Each rotor of an indoor quadcopter needs the upper half of a bumper that keeps its 152 mm propeller off walls. Take the motor's axis as datum, with x outward along the arm. The piece lies on a 10 mm wide arm, under the heads of two M3 motor screws at x ±8 mm, and meets the arm's tip at x 87.5 with another M3 screw. It also carries two hexagonal M3 posts, 5.5 mm across flats, at the same radius and 70° to each side, from which the lower half hangs. A 30 N push from outside must not break it, and air has to reach the propeller below. With ten aircraft a year, 40 are made.

A wall should meet a smooth curve, so a 7 mm wide rail follows the 87.5 mm radius through all three outer screws. The arm supports its middle. Two 7 mm spokes run from the end posts to a 31 x 12 mm hub, which the motor screws clamp to the arm without extra fasteners.

I use 2 mm glass-epoxy, routed by a board shop. If one spoke took the whole 30 N sideways, its root would see 30 x 81.5 / 16.3 = 150 MPa, against a strength of about 400 MPa. The two spokes cover only about 5% of the propeller's disc.

The end holes sit in 9 mm eyes, which leave 2.9 mm of material round them where the rail alone would leave 1.9 mm. Inner corners have 2 mm fillets, because glass-epoxy cracks from sharp notches.

The part in FreeCAD (millimetres):

```python
"""Upper guard."""

import math
import FreeCAD as App
import Part
from FreeCAD import Vector

M3_CLEAR = 3.2
GUARD_R = 87.5
GUARD_T, GUARD_W, GUARD_HALF, GUARD_EYE, GUARD_HUB, GUARD_BLEND = 2, 7, 70, 9, (31, 12), 2
MOTOR_HOLES = 16


def polar(radius, angle):
    return Vector(radius * math.cos(math.radians(angle)), radius * math.sin(math.radians(angle)), 0)


def pair(x, y):
    return [Vector(-x, y, 0), Vector(x, y, 0)]


GUARD_POSTS = [polar(GUARD_R, angle) for angle in (-GUARD_HALF, 0, GUARD_HALF)]


def band(start, start_mid, start_end, end, end_mid, end_end):
    """A plate bounded by two arcs, each through three points, and the lines that join them."""
    wire = Part.Wire([
        Part.Arc(start, start_mid, start_end).toShape(),
        Part.LineSegment(start_end, end).toShape(),
        Part.Arc(end, end_mid, end_end).toShape(),
        Part.LineSegment(end_end, start).toShape(),
    ])
    return Part.Face(wire).extrude(Vector(0, 0, GUARD_T))


def guard_outline(spokes):
    """An arc about the motor with an eye at each end; the upper one has two spokes to a hub over the motor."""
    outer, inner = GUARD_R + GUARD_W / 2, GUARD_R - GUARD_W / 2
    rail = band(*[polar(outer, angle) for angle in (-GUARD_HALF, 0, GUARD_HALF)],
                *[polar(inner, angle) for angle in (GUARD_HALF, 0, -GUARD_HALF)])
    parts = [Part.makeCylinder(GUARD_EYE / 2, GUARD_T, post) for post in GUARD_POSTS[::2]]
    if spokes:
        length, width = GUARD_HUB
        x, y = (length - width) / 2, width / 2
        parts.append(band(Vector(x, -y, 0), Vector(length / 2, 0, 0), Vector(x, y, 0),
                          Vector(-x, y, 0), Vector(-length / 2, 0, 0), Vector(-x, -y, 0)))
        for angle in (-GUARD_HALF, GUARD_HALF):
            spoke = Part.makeBox(GUARD_R, GUARD_W, GUARD_T, Vector(0, -GUARD_W / 2, 0))
            parts.append(spoke.rotated(Vector(0, 0, 0), Vector(0, 0, 1), angle))
    outline = rail.multiFuse(parts).removeSplitter()
    return outline.makeFillet(GUARD_BLEND, corners(outline))


def corners(shape):
    """The upright edges at which an outline turns sharply."""
    # The hub's sides run smoothly into its round ends
    smooth = (GUARD_HUB[0] - GUARD_HUB[1]) / 2
    return [e for e in shape.Edges
            if e.BoundBox.ZLength > GUARD_T / 2 and abs(abs(e.CenterOfMass.x) - smooth) > 0.01]


guard = guard_outline(spokes=True)
holes = [Part.makeCylinder(M3_CLEAR / 2, GUARD_T + 2, point - Vector(0, 0, 1))
         for point in GUARD_POSTS + pair(MOTOR_HOLES / 2, 0)]
guard = guard.cut(holes)

result = guard
Part.show(result)
```
